Needed: a seat for the turning ring of a bench motor, 10 a year.

Datum: the motor's axis and the top face of the base board, to which the seat is fixed.

- A round circuit tab, 8.4 mm across and 0.3 mm thick, lies on the board about the axis. Its neck, 1.8 mm wide and equally thick, leaves towards -x and carries current pulses; nothing may press on it.
- The steel ring's underside runs 0.8 mm above the board. It is 9.8 mm outside, and its opening there is 8.6 mm. Its centre wanders by 0.04 mm.
- On the -x side other electronics begin 5.7 mm from the axis.

Ring and payload weigh 4.1 g together. Their drag must stay below 0.1 N mm, without grease, because the ring is lifted off by hand. The motor gets to about 85 °C.

With only 0.04 N on it, a plain dry seat will do: 0.04 N × 0.25 × 4.6 mm gives about 0.05 N mm of drag. Phenolic laminate insulates, stands the heat and comes as 0.8 mm sheet, exactly the height wanted. The piece is routed upside down, so the sheet's smooth pressed face stays untouched as the running surface.

The outside matches the ring at 9.8 mm and keeps 0.8 mm clear of the electronics. The 8.5 mm bore fits round the 8.4 mm tab, which centres the seat without a jig. A 0.15 mm chamfer on the bore's lower edge guides it on. The ring bears on a land about 0.6 mm wide.

The neck passes through an arch in the underside, 2.0 mm wide and 0.35 mm high. That clears it by 0.1 mm at each side and 0.05 mm above. Over the arch 0.45 mm of laminate remains, so the running face is unbroken.

The part in build123d (millimetres):

```python
"""Bushing. The ring lies on its top; the tab's neck comes in under it from -x."""

from build123d import *

FLEX_THICK = 0.3
TAB_NECK_WIDTH = 1.8
MOTOR_TAB_D = 8.4
ROTOR_D = 9.8
BUSHING_D, BUSHING_BORE, BUSHING_THICK, BUSHING_LEAD_IN = ROTOR_D, MOTOR_TAB_D + 0.1, 0.8, 0.15
ARCH_WIDTH, ARCH_HEIGHT = TAB_NECK_WIDTH + 0.2, FLEX_THICK + 0.05
ON_FLOOR = (Align.CENTER, Align.CENTER, Align.MIN)

with BuildPart() as bushing:
    Cylinder(BUSHING_D / 2, BUSHING_THICK, align=ON_FLOOR)
    Hole(BUSHING_BORE / 2)
    chamfer(bushing.edges().filter_by(GeomType.CIRCLE).group_by(Axis.Z)[0].sort_by(SortBy.RADIUS)[0], BUSHING_LEAD_IN)
    Box(BUSHING_D, ARCH_WIDTH, ARCH_HEIGHT, align=(Align.MAX, Align.CENTER, Align.MIN), mode=Mode.SUBTRACT)

result = bushing.part
```
